When a ladle lands badly, a weighing platform may tip, and this collar on top of a fixed post then catches a lug of the platform with up to 40 kN upward; at all other times it must not touch. Taking the post's top centre as datum, the post is 60 mm thick with an M24 thread for a bolt whose head is 36 mm across flats, and the lug's upper face is 5 mm lower, with a 74 mm hole that can wander 6 mm sideways. A wall stands 90 mm from the centre, the piece goes in by hand through a 280 x 150 mm window, of which a web behind it leaves 132 x 150 open on the post's side, and 40 a year are wanted.

A thick round washer is enough, since the post already sets the 5 mm of free lift. It is cut from 20 mm S355 plate and zinc-plated, because nobody can repaint it where it sits.

At 120 across it laps the lug's hole by 23 all round. If the platform has wandered by 6, 17 is left, less the millimetre of play that the 26 hole gives the bolt. At rest the wall is 30 away, and the piece passes the open part of the window flat with 6 to spare on each side, or more easily on edge.

When the lug lifts, it pushes on the lap at a mean radius of 48, while the bolt's head holds at 18. That bends the collar with 40 kN x 30 mm round the head. Spread over the 113 mm of that circle and 20 of thickness, it makes about 160 MPa, less than half of what the steel stands, as long as the lug bears all round. A platform that tips lifts one side of the lug first, and at worst all 40 kN then push at the rim, 60 from the centre. Through the hole, where 94 mm of width are left, that bends the collar with at most 2.4 kN m. It folds only at 3.2, with the steel's yield at 345 MPa, so it still holds the platform, though it may stay slightly bent and is then changed.

The model, in CadQuery:

```python
"""Hold down collar. Stands clear of the platform until that tips."""

import cadquery as cq

HOLD_COLLAR = (120, 20)
METRIC = {3: (5.5, 2, 2.4, 0.5, 3.2), 4: (7, 2.8, 3.2, 0.7, 4.5), 6: (10, 4, 5.2, 1, 6.6), 8: (13, 5.3, 6.8, 1.25, 9), 10: (16, 6.4, 8.4, 1.5, 11), 12: (18, 7.5, 10.8, 1.75, 13.5),
          16: (24, 10, 14.8, 2, 17.5), 20: (30, 12.5, 18, 2.5, 22), 24: (36, 15, 21.5, 3, 26), 30: (46, 18.7, 25.6, 3.5, 33)}


def clear(d):
    return METRIC[d][4]


d = HOLD_COLLAR[0]
bore = clear(24)
t = HOLD_COLLAR[1]

result = cq.Workplane("XY").circle(d / 2).circle(bore / 2).extrude(t)
```
